Three of these shafts drive the two orbiting discs of a reducer at 600 rpm, each through a pair of caged roller sets, 44 mm inside and 17 mm wide, that run directly on the shaft with opposed throws of 2.2 mm. From the lower end, taper bearings of 35 mm bore occupy 0 to 18 mm and 56 to 74 mm, with 2 mm washers inside them; a gear hub 11.5 mm wide sits from 88.5 to 100 mm, must come off for overhaul, and its seat on the shaft be timed to the lower throw within 0.05 degrees each way. Each roller set loads the shaft with 14 kN at the rating and 72 kN in an emergency stop, the gear brings 26 and 130 N m, the upper bearing is fitted over the gear end, and 6,000 shafts are made a year.

The eccentrics are roller tracks and must be hard, while the gear's seat should stay tough and true to size. 16MnCr5 bar, carburised only below the neck, gives both. The shaft is turned, slotted, hobbed, hardened and ground.

The two 44 mm eccentrics are 17 mm wide each. Between them a 2 mm waist, 37 mm across, lets the grinding wheel run out, as do small reliefs beside the journals. The journals are 35.02 mm, for a press fit.

The gear sits on a 22-tooth spline, 33 mm across, so the 35 mm bearing passes over it. Two grooves take snap rings at the hub's faces. A 28 mm neck below gives the hob room to run out; at 130 N m its shear stress is 16T/πd³ = 30 MPa.

One spline gap is widened to 3 mm, in line with the lower eccentric. Throws and spline are clocked from it, so the gear can only go on in time.

The part in CadQuery (millimetres):

```python
"""Crankshaft. Its lower end stands at z = 18, since heights count from the reducer's output face."""

from math import acos, cos, degrees, pi, radians, sin, tan
import cadquery as cq

CHAMFER = 0.5  # lead-in and edge break
PRESS = 0.02  # interference of bearing rings
UNDERCUT_DEPTH = 0.3
MESH_W = 34  # over both eccentrics
THROW = 2.2  # of each eccentric, off the journals' axis
MAIN_W = 24
SHOULDER_Z = 14
MESH_Z0 = SHOULDER_Z + MAIN_W
MESH_Z1 = MESH_Z0 + MESH_W
JOURNAL_D = 35
TAPER_W = 18
ECCENTRIC_D, ECCENTRIC_W = 44, MESH_W / 2
WASHER_T = 2
CONE_LOW, CONE_HIGH = MESH_Z0 - WASHER_T, MESH_Z1 + WASHER_T  # back faces of the cones
CRANK_BOTTOM, CRANK_TOP = CONE_LOW - TAPER_W, 125
CUP_TOP = CONE_HIGH + TAPER_W
JOURNAL_TOP = CUP_TOP - 2
JOURNAL_RELIEF_R = 0.5
WAIST_D, WAIST_W = 37, 2  # between the eccentrics, where the wheel runs out
NECK_D, NECK_TOP, NECK_FILLET = 28, 103, 1  # the hob runs out here
SPLINE_MODULE, SPLINE_TEETH, SPLINE_SHIFT, SPLINE_D = 1.5, 22, -0.2, 33
SLOT_W, SLOT_FLOOR_R = 3, 15.2  # timing slot: the wider spline gap over the lower eccentric, from which throws and teeth are clocked
END_RECESS_D, END_RECESS_DEPTH = 22.5, 0.4  # guards the centre hole
CENTRE_HOLE_D = 4.5
CENTRE_HOLE_DEPTH = CENTRE_HOLE_D / 2 / tan(radians(30))
SNAP_BORE = 31.3
SNAP_OD = 38.5
SNAP_GROOVE_W = 1.6
PRESSURE_ANGLE = 20
GEAR_Z, GEAR_W = 105.5, 13.5
GEAR_RECESS = 1
SNAP_LOW, SNAP_HIGH = GEAR_Z + GEAR_RECESS, GEAR_Z + GEAR_W - GEAR_RECESS  # the gear's hub faces


def polar(r, angle):
    return (r * cos(radians(angle)), r * sin(radians(angle)))


def section(points):
    """A half section (radius, height), to be revolved about z."""
    return cq.Workplane("XZ").polyline(points).close()


def half_tooth(r, module, teeth, shift, thinner):
    """Half the angle that an involute tooth takes up at radius r; under the base circle the flank is radial."""
    angle = radians(PRESSURE_ANGLE)
    rolled = acos(min(module * teeth / 2 * cos(angle) / r, 1))
    thickness = module * (pi / 2 + 2 * shift * tan(angle)) - thinner
    return degrees(thickness / (module * teeth) + tan(angle) - angle - tan(rolled) + rolled)


def tooth_gaps(module, teeth, shift, thinner, width):
    """All gaps of a hobbed wheel, with rounded roots; one lies on +x."""
    root, tip = module * (teeth / 2 + shift - 1.25), module * (teeth / 2 + shift + 1.1)
    rounding = 0.38 * module
    radii = [root + rounding + (tip - root - rounding) * k / 5 for k in range(6)]
    flank = [polar(r, 180 / teeth - half_tooth(r, module, teeth, shift, thinner)) for r in radii]
    foot = (root, flank[0][1] - rounding)
    gap = (
        cq.Workplane("XY")
        .moveTo(root, 0)
        .lineTo(*foot)
        .tangentArcPoint(flank[0], relative=False)
        .spline(flank[1:], includeCurrent=True)
        .lineTo(flank[-1][0], 0)
        .close()
        .extrude(width)
        .mirror("XZ", union=True)
        .val()
    )
    return cq.Workplane("XY").polarArray(0, 0, 360, teeth).eachpoint(lambda loc: gap.moved(loc))


journal, race, neck, tip = (JOURNAL_D + PRESS) / 2, ECCENTRIC_D / 2, NECK_D / 2, SPLINE_D / 2
crank = (
    section([(0, CRANK_BOTTOM), (journal - CHAMFER, CRANK_BOTTOM), (journal, CRANK_BOTTOM + CHAMFER), (journal, JOURNAL_TOP - CHAMFER),
             (journal - CHAMFER, JOURNAL_TOP), (neck, JOURNAL_TOP), (neck, NECK_TOP), (tip, NECK_TOP), (tip, CRANK_TOP - CHAMFER),
             (tip - CHAMFER, CRANK_TOP), (END_RECESS_D / 2, CRANK_TOP), (END_RECESS_D / 2, CRANK_TOP - END_RECESS_DEPTH), (0, CRANK_TOP - END_RECESS_DEPTH)])
    .revolve(360, (0, 0, 0), (0, 1, 0))
    .edges("%CIRCLE")
    .filter(lambda edge: abs(edge.radius() - neck) < 0.01)
    .fillet(NECK_FILLET)
)

eccentric = section(
    [(0, 0), (race - CHAMFER, 0), (race, CHAMFER), (race, ECCENTRIC_W), (0, ECCENTRIC_W)]
).revolve(360, (0, 0, 0), (0, 1, 0))
crank = crank.union(eccentric.translate((THROW, 0, MESH_Z0)))
crank = crank.union(eccentric.rotate((0, 0, 0), (1, 0, 0), 180).translate((-THROW, 0, MESH_Z1)))

gaps = tooth_gaps(SPLINE_MODULE, SPLINE_TEETH, SPLINE_SHIFT, 0, CRANK_TOP - NECK_TOP)
timing_slot = cq.Workplane("XY").box(tip, SLOT_W, CRANK_TOP - NECK_TOP, centered=(False, True, False))
crank = crank.cut(gaps.translate((0, 0, NECK_TOP))).cut(timing_slot.translate((SLOT_FLOOR_R, 0, NECK_TOP)))

relief_x = journal - UNDERCUT_DEPTH + 2 * JOURNAL_RELIEF_R
grooves = (
    cq.Workplane("XZ")
    .pushPoints([(SNAP_BORE / 2, SNAP_LOW - SNAP_GROOVE_W), (SNAP_BORE / 2, SNAP_HIGH)])
    .rect(SNAP_OD - SNAP_BORE, SNAP_GROOVE_W, centered=False)
    .pushPoints([(relief_x, MESH_Z0 - JOURNAL_RELIEF_R), (relief_x, MESH_Z1 + JOURNAL_RELIEF_R)])
    .slot2D(4 * JOURNAL_RELIEF_R, 2 * JOURNAL_RELIEF_R)
    .pushPoints([(WAIST_D / 2 + race / 2, MESH_Z0 + ECCENTRIC_W)])
    .slot2D(race, WAIST_W)
    .revolve(360, (0, 0, 0), (0, 1, 0))
)
crank = crank.cut(grooves)

for z, direction in ((CRANK_BOTTOM, 1), (CRANK_TOP - END_RECESS_DEPTH, -1)):
    crank = crank.cut(
        cq.Workplane(obj=cq.Solid.makeCone(CENTRE_HOLE_D / 2, 0, CENTRE_HOLE_DEPTH, cq.Vector(0, 0, z), cq.Vector(0, 0, direction)))
    )

result = crank
```
